At the top of its stroke, a robot's tool shaft must meet something soft, in case it overruns upward. The shaft is 25 mm across and carries a steel hub, 44 mm outside, whose flat top rises toward a fixed cone. From the cone's lower face, its recess is 48 mm wide for 6.5 mm, then 42 mm wide for another 1.5 mm, with a 27 mm hole beyond for the shaft.

Normal travel ends with the hub 13 mm below that face, and contact should come 5 mm later. About 10 J should be absorbed, an overrun at a little over half speed. The part hangs upside down above the work and mustn't drop.  400 are needed yearly.

Contact has to come 8 mm below the cone's face, so the part has a nose of that length, 30 mm across. Above it is a body 41.8 mm across and 8 mm thick, which fills the recess to its full depth. It is glued into the 42 mm seat, which centres it.

The nose has a wall of only 2 mm and gives way easily. Once it is crushed, the 44 mm hub can enter the 48 mm recess and press on the body, which has 3 mm of room all round to bulge. So the stop is soft first and stiff later. I estimate 10 J for the two together; that needs a test, and a full-speed overrun is beyond it.

The bore is 26 mm throughout, which clears the shaft by 0.5 mm. Polyurethane turned from tube gives both diameters without a mould.

The model, in build123d:

```python
"""Lower buffer, nose down as it hangs; z = 0 is the nose's free end, and the cone's lower face lies at z = BUSH_H."""

from build123d import *

LEAD_IN = 0.5
EASY = 0.2
BUSH_D, BUSH_H = 30, 8
CUSHION_D = 42
CUSHION_T = 8
PULLEY_BORE = 26


def half_section(*points):
    with BuildSketch(Plane.XZ) as section:
        Polygon(*points, align=None)
    return section.sketch


def rim(d, z0, z1, edge=LEAD_IN):
    """Outline of a diameter with both edges chamfered; a negative edge suits a bore."""
    return [(d / 2 - edge, z0), (d / 2, z0 + abs(edge)), (d / 2, z1 - abs(edge)), (d / 2 - edge, z1)]


def turned(outside, inside):
    revolve(half_section(*outside, *inside[::-1]), Axis.Z)


BUSH_TOP = BUSH_H + CUSHION_T
BUSH = ([*rim(BUSH_D, 0, BUSH_H)[:2], (BUSH_D / 2, BUSH_H), *rim(CUSHION_D - EASY, BUSH_H, BUSH_TOP)], [(PULLEY_BORE / 2, 0), (PULLEY_BORE / 2, BUSH_TOP)])

with BuildPart() as bush:
    turned(*BUSH)

result = bush.part
```
